- Closes the gap between a pallet conveyor and the light curtain beside it, at the exit of a fenced cell. The curtain is blind at the conveyor's height, so nobody may get through there.
- Datum: the outer face of the conveyor's side, a steel channel from 310 to 600 mm above the floor. Its bends take up about 10 mm at top and bottom.
- The curtain's housing begins 236 mm from that face. It must not be touched.
- Lies in the plane of the light beams; below 310 mm and above 600 mm the beams must stay free.
- Someone may push against it with 300 N.
- One per machine, 25 a year.

The gap is fixed and nothing has to move, so a plain plate welded to the conveyor does it, with no screws that could be taken out to open the way.

It reaches 225 mm from the side and ends 11 mm short of the curtain's housing: too narrow for a hand, yet the housing is never touched. From 320 to 590 mm high, it lands only on the flat of the channel, clear of both bends, and stays out of the live beams.

I make it from 4.8 mm mild steel. With 300 N at the free edge, the weld line sees 300 x 225 / 1020 mm³ = 66 MPa and the edge gives about 2 mm. Laser cutting needs no tool and rounds the corners to 3 mm, as people walk past. It is powder coated together with the conveyor side.

The model, in CadQuery:

```python
"""Exit infill."""

import cadquery as cq

T5 = 4.76
LINE_Z = (310, 600)
INFILL_W = 225

# closes the gap to the light curtain, which is blind at the conveyor's height
plate = (
    cq.Workplane("XY", origin=(0, 0, LINE_Z[0] + 10))
    .box(INFILL_W, T5, LINE_Z[1] - LINE_Z[0] - 20, centered=(False, True, False))
    .edges("|Y")
    .fillet(3)
)

result = plate
```
